- Layer between an exoskeleton's metal back plate and the wearer's belts. It also anchors the shoulder straps.
- Datum: hip-axis height on the centre line; x sideways, y up; mm.
- Back plate: up to 114 wide, from y −8 to 248.
- Screw heads on the plate, Ø9.5 and 2.75 high: x ±42, y 109 and 179.
- Setting screws, heads Ø7.6, taken out from the front: x ±65, y 144.
- Belt fixings with Ø11.8 spigots: x ±42, y 10 and 230. They leave 4.6 for this part and a 2 mm belt together.
- Clamp screws whose heads begin at x ±84, near y 109 and 179, must stay uncovered.
- Two shoulder straps, 50 wide, are sewn on at y 271–295, centred near x ±50 and leaning 15° inward; about 120 N each.
- Sweat and disinfectant. 30 a year.

A flat piece of firm fabric, die-cut in one, is enough: the belts bring the soft foam.

The thickness is 3 mm. That buries the 2.75 mm screw heads, and with a 2 mm belt it makes 5 mm, which the fixings squeeze to 4.6 mm.

The width is 166 mm. Its edge at x = 83 stops just short of the clamp screws, so the width can be reset without undressing the machine, yet it still reaches under both shoulder straps. The top, at y 296, just covers the straps' seams on their centre lines; their outer corners overhang by a few millimetres. The bottom is at y −70, well below the plate, so that the plate's lower edge is covered. The corners are rounded to 16 mm.

The holes are 11 mm over the plate's screws and 9.1 mm over the setting screws, 1.5 mm more than the heads, so a setting screw can be drawn out through the pad. The four belt fixings get 12 mm holes, close round their spigots.

The part in CadQuery (millimetres):

```python
"""Back pad."""

import cadquery as cq


def pairs(x, *ys):
    return [(side * x, y) for y in ys for side in (-1, 1)]


BUTTON_HEAD = {3: 5.7, 4: 7.6, 5: 9.5, 6: 10.5}
CLOTH_HOLE = 12
ARM_Y = (114, 174)
WAIST_RAIL_LIP = 10
WAIST_Y = sum(ARM_Y) / 2
LIP_ROWS = (ARM_Y[0] - WAIST_RAIL_LIP / 2, ARM_Y[1] + WAIST_RAIL_LIP / 2)
WIDTH_INDEX = 65
SPINE_SCREWS = pairs(42, *LIP_ROWS)
BACK_PAD_WIDTH, BACK_PAD_Y, BACK_PAD_THICK = 166, (-70, 296), 3  # it leaves the width screws free
HARNESS_SCREWS = pairs(42, 10, 230)


result = (
    cq.Workplane("XY", origin=(0, sum(BACK_PAD_Y) / 2, 0))
    .rect(BACK_PAD_WIDTH, BACK_PAD_Y[1] - BACK_PAD_Y[0])
    .extrude(BACK_PAD_THICK)
    .edges("|Z")
    .fillet(16)
    .faces(">Z")
    .workplane(origin=(0, 0, BACK_PAD_THICK))
    .pushPoints(SPINE_SCREWS)
    .hole(BUTTON_HEAD[5] + 1.5)
    .faces(">Z")
    .workplane(origin=(0, 0, BACK_PAD_THICK))
    .pushPoints(pairs(WIDTH_INDEX, WAIST_Y))
    .hole(BUTTON_HEAD[4] + 1.5)
    .faces(">Z")
    .workplane(origin=(0, 0, BACK_PAD_THICK))
    .pushPoints(HARNESS_SCREWS)
    .hole(CLOTH_HOLE)
)
```
